- Job: the pivot member of a rocking axle plate under a 20 kg indoor robot. It stiffens the plate and carries a pivot screw at each end.
- Datum: the pivot axis, at the robot's middle; x runs along the axis.
- Above: a 4.76 mm steel plate, its underside 7.94 mm over the axis. It has clearance holes for M6 at x = -66, 0 and 66, and 4 mm dowels at x = ±48 that reach 5.2 mm below it.
- Ends: two bush flanges face each other 184 mm apart. Through each comes an 8 mm shoulder screw with an M6 thread 11 mm long, on the axis.
- Room: a castor sweeps to 17 mm ahead of the axis.
- Load: 200 N on either pivot, at x = ±99, if the whole weight lands on one side.
- Motion: a few degrees of rocking, dry floors.
- 600 a year.

The two pivot threads must share one axis and the plate must lie flat above it, so a single solid bar does both jobs. I take 15.875 mm bright square C45: half its height is the 7.94 mm asked for, and its faces need no machining.

It is milled to 183.6 mm, which leaves 0.2 mm of play at each flange. The end threads are drilled 13 mm deep for the 11 mm screws. Three M6 threads go right through from the top.

One dowel gets a reamed 4 mm hole. The other gets a slot 5 x 4.02 mm, pointing at the first, so a small error in their distance does not stop assembly while the bar still cannot turn.

With 200 N on a pivot, the lever to the nearest plate screw is 33 mm, or 6.6 N m. The section left beside that thread sees about 16 MPa. The bar is tumbled and then blackened.

CAD program (CadQuery, mm):

```python
"""Rocker beam. Drawn about the rocker's axis. It stiffens the plate, and takes a shoulder screw in each end."""

import cadquery as cq

DOWEL = 4
DOWEL_SLOT = (5, 4.02, 6)  # length, width and depth: the second dowel of a pair only stops the piece from turning
LEAD_IN = 0.5
BEAM, BEAM_SCREWS, BEAM_DOWELS = 15.875, (-66, 0, 66), (-48, 48)  # square bar
HANGER_X = 99
HANGER = (40, 12, 11)
ROCKER_PLAY = 0.2
BEAM_X = HANGER_X - HANGER[1] / 2 - 1 - ROCKER_PLAY


def dowel_seats(body, first, second):
    """A reamed hole and a slot that go down from the top face, with their lead-ins."""
    return (
        body.faces(">Z").workplane(origin=(0, 0, 0))
        .pushPoints([first]).hole(DOWEL)
        .faces(">Z").workplane(origin=(0, 0, 0))
        .pushPoints([second]).slot2D(*DOWEL_SLOT[:2]).cutBlind(-DOWEL_SLOT[2])
        .faces(">Z").edges("not (<X or >X or <Y or >Y)").chamfer(LEAD_IN)
    )


BEAM_THREAD = 13

beam = cq.Workplane("XY").box(2 * BEAM_X, BEAM, BEAM)
beam = dowel_seats(beam, *[(x, 0) for x in BEAM_DOWELS])
beam = (
    beam.faces(">Z").workplane(origin=(0, 0, 0))
    .pushPoints([(x, 0) for x in BEAM_SCREWS]).hole(6)
)
for end in ("<X", ">X"):
    beam = beam.faces(end).workplane(origin=(0, 0, 0)).hole(6, BEAM_THREAD)

result = beam
```
